A 30 mm pin joins each end of a tilting cylinder to a pair of steel lugs. Something has to stop that pin from turning and from walking out, yet come off with one spanner for service.

Measure from the pin's axis. The pin has a cross slot 6.4 mm wide with its flat floor 10 mm from the axis; the slot begins 0.2 mm inside the lug's outer face. The lug has one M8 thread, 27 mm from the axis, square to the slot's floor. The cylinder pushes with up to 50 kN, and friction in its eye can twist the pin with about 110 Nm. Axial load is slight. Damp, dusty hall. Four per machine, 60 a year.

A flat plate on the lug's face does both jobs: its thickness fills the slot, and its straight edge faces the slot's floor. 6 mm plate leaves 0.4 mm of play in the 6.4 mm slot.

The plate is 48 x 33.8 mm with a 9 mm hole in its middle. Its edge therefore lies 27 - 16.9 = 10.1 mm from the pin's axis, 0.1 clear of the floor. One screw holds it. The plate could swivel on that, but pin and plate wedge after about 5°, where 27 x cos 5° = 26.9; the play in the screw's hole can make that 12°.

The wedge has a short lever, 27 x sin 5° = 2.4 mm, so friction under the screw's head and along the edge must carry much of the 110 Nm. Whether one M8 does so in service is to be tested. The piece is laser-cut from S235, tumbled and zinc plated. It is symmetrical, so it cannot be fitted the wrong way round.

CAD program (CadQuery, mm):

```python
"""Tilt keeper."""

import cadquery as cq

KEEPER_T = 6
TILT_RAM = (63, 75, 40, 590, 880, 30, 41)  # the cylinder's bore, barrel, rod, stroke, closed centres, pin, eye width
KEEPER_BOLTS = {20: [(0, -22)], 25: [(-16, -26), (16, -26)], 30: [(0, -27)], 50: [(-32, -38), (32, -38)]}  # by pin, from its axis


def keeper_depth(diameter):
    """From the pin's axis to the floor of its keeper slot."""
    return round(diameter / 3)


def keeper(diameter, hole):
    """Its straight edge lies in the pin's slot, and stops it from turning or walking out."""
    (x, y), top = KEEPER_BOLTS[diameter][-1], -keeper_depth(diameter) - 0.1
    return (
        cq.Workplane("XY")
        .box(max(2 * x + 3.2 * hole, 1.6 * diameter), 2 * (top - y), KEEPER_T)
        .edges("|Z")
        .fillet(3)
        .translate((0, y, 0))
        .faces(">Z")
        .workplane(origin=(0, 0, 0))
        .pushPoints(KEEPER_BOLTS[diameter])
        .hole(hole)
    )


def make_tilt_keeper():
    return keeper(TILT_RAM[5], 9)


result = make_tilt_keeper()
```
